In a diffusion pump's jet stack, this stage carries vapour upward and forms the outer wall of a ring nozzle that blows down at the cooled shell, 400 mm from the axis. It sits on the stage below, whose rim is 285 mm in outer radius; three spacers there stand 10 mm above the rim and reach 287.5 mm radius. The nozzle needs about 5,400 mm² of throat. At its top, 220 mm above the lower rim, it offers a level rim of 225 mm outer radius, at least 20 mm wide with its rounded corner, for the next stage's spacers. It bears about 12 kg at some 240 °C in oil vapour, and a central tube of 189 mm passes through. One per pump, 60 a year.

Every surface is round about one axis, and 60 a year doesn't pay for press tools, so the stage is spun from 2 mm DC01 sheet, in two steps with an anneal between. Nickel plate protects it from rust when it is out for cleaning.

The throat fixes the skirt: an inside radius of 288 mm gives π × (288² − 285²) = 5,400 mm², a 3 mm gap. The skirt also slips over the spacers with 0.5 mm a side, which centres the stage.

A flat shoulder rests on the spacers. Below it the skirt drops 26 mm, then flares at about 44° to a lip of 316 mm radius, which turns the jet toward the wall.

Above the shoulder a 45° cone leads up to a tube of 223 mm inside radius. The top turns in to leave a 406 mm opening and the flat rim. Corners have a 6 mm radius on the stage's inner face, for the spinning roller.

The model, in FreeCAD:

```python
"""Second stage. z = 0 is the underside of its top rim, 218 mm above the top of the lower rim."""

import FreeCAD as App
import Part
from FreeCAD import Vector

JET_T, JET_CORNER, RIM_W = 2, 6, 20
NOZZLE_RISE = 10
NOZZLE_GAP = 3
BASE_GAP = 6
SKIRT_H = 26
LIP_H = 55
TIERS = ((372, 640, 376), (330, 790, 387), (283, 970, 362), (223, 1190, 316), (95, 1480, 256), (70, 1530, 118))
CAP_Z = TIERS[5][1]
ROD_D = 12


def stage_profile(tier):
    """Rim, tube, cone, the shoulder that sits on the spacers below, and the nozzle's skirt."""
    (r, z, lip), (below, below_z, _) = TIERS[tier], TIERS[tier - 1]
    shoulder, knee, skirt = below_z + JET_T + NOZZLE_RISE - z, below - RIM_W / 2, below + JET_T + (BASE_GAP if tier == 1 else NOZZLE_GAP)
    hole = ROD_D / 2 + 0.25 if z == CAP_Z else r - RIM_W
    return [(hole, 0), (r, 0), (r, shoulder + knee - r), (knee, shoulder), (skirt, shoulder), (skirt, shoulder - SKIRT_H), (lip, shoulder - LIP_H)]


def rounded_line(profile, radius, distance):
    """Edges of the profile with rounded corners, moved to its left by distance, and their two end points."""
    points = [Vector(x, 0, z) for x, z in profile]
    directions = [(b - a).normalize() for a, b in zip(points, points[1:])]
    normals = [Vector(-d.z, 0, d.x) for d in directions]
    first = points[0] + normals[0] * distance
    last = points[-1] + normals[-1] * distance
    edges = []
    start = first
    for i in range(1, len(points) - 1):
        u, v = directions[i - 1], directions[i]
        n1, n2 = normals[i - 1], normals[i]
        turn = 1 if u.x * v.z - u.z * v.x > 0 else -1  # 1 is a left turn
        centre = points[i] + (n1 + n2) * (turn * radius / (1 + u.dot(v)))
        reach = turn * radius - distance
        arc_start = centre - n1 * reach
        arc_middle = centre - (n1 + n2).normalize() * reach
        arc_end = centre - n2 * reach
        edges.append(Part.LineSegment(start, arc_start).toShape())
        edges.append(Part.Arc(arc_start, arc_middle, arc_end).toShape())
        start = arc_end
    edges.append(Part.LineSegment(start, last).toShape())
    return edges, first, last


profile = stage_profile(3)
thickness = JET_T

inner, inner_first, inner_last = rounded_line(profile, JET_CORNER, 0)
outer, outer_first, outer_last = rounded_line(profile, JET_CORNER, thickness)
lip_end = Part.LineSegment(inner_last, outer_last).toShape()
rim_end = Part.LineSegment(outer_first, inner_first).toShape()

section = Part.Face(Part.Wire(inner + [lip_end] + outer[::-1] + [rim_end]))
result = section.revolve(Vector(0, 0, 0), Vector(0, 0, 1), 360)
Part.show(result)
```
